A robot's feeler is a 0.3 mm spring wire that passes through its upright face board and must close an electrical contact when something pushes it aside. Design the fixed half of that switch. It mounts in a 1.5 mm hole in a board 1 mm thick, with the wire running through the centre of the hole. It should touch the wire once that has moved 0.2 mm sideways, at a point between 1 and 2 mm in front of the board, and nowhere else. Forces are tiny, the air is dry, and the part is soldered to a pad on the board's front; the year's need is twenty.

A ring round the wire senses a push from any side. The contact must be made at one known place, so only a short lip at the front is narrow: 0.7 mm bore, which leaves 0.2 mm round the wire. Behind the lip the bore opens to 0.9 mm all the way through the board, so the wire cannot touch there first.

A 1.4 mm shank, 1 mm long, fills the board's thickness and centres the ring in the hole with 0.05 mm all round. The head is 2 mm across and 1.8 mm long, and its shoulder lies on the pad for soldering. The lip takes up its last 0.5 mm.

I turn it from phosphor bronze and drill it in two steps from the shank; the drill's point leaves a cone behind the lip. A 0.3 mm chamfer finishes the front edge. Tin plating helps the solder joint; whether so light a touch gets through the tin's oxide is to be tested.

The part in OpenSCAD (millimetres):

```openscad
// Contact ring. Its shank sits in the board, and its head is soldered on the front.
// The feeler stands 0.2 free of the lip, and meets it when its tip is pushed 8 mm aside.

$fn = 96;

SOLDER_GAP = 0.05;
CHAMFER = 0.15;
BOARD_T = 1.0;
RING_D = 2;
RING_L = 1.8;
RING_HOLE = 1.5;
RING_BORE = 0.9;
RING_LIP = 0.7;
RING_LIP_L = 0.5;

module ring() {
    shank_r = (RING_HOLE - 2 * SOLDER_GAP) / 2;
    bore_top = RING_L - RING_LIP_L;
    lip_bottom = bore_top + (RING_BORE - RING_LIP) / 2 / tan(59);

    rotate_extrude()
        polygon([
            [RING_BORE / 2, -BOARD_T],
            [shank_r, -BOARD_T],
            [shank_r, 0],
            [RING_D / 2, 0],
            [RING_D / 2, RING_L - 2 * CHAMFER],
            [RING_D / 2 - 2 * CHAMFER, RING_L],
            [RING_LIP / 2, RING_L],
            [RING_LIP / 2, lip_bottom],
            [RING_BORE / 2, bore_top]
        ]);
}

ring();
```
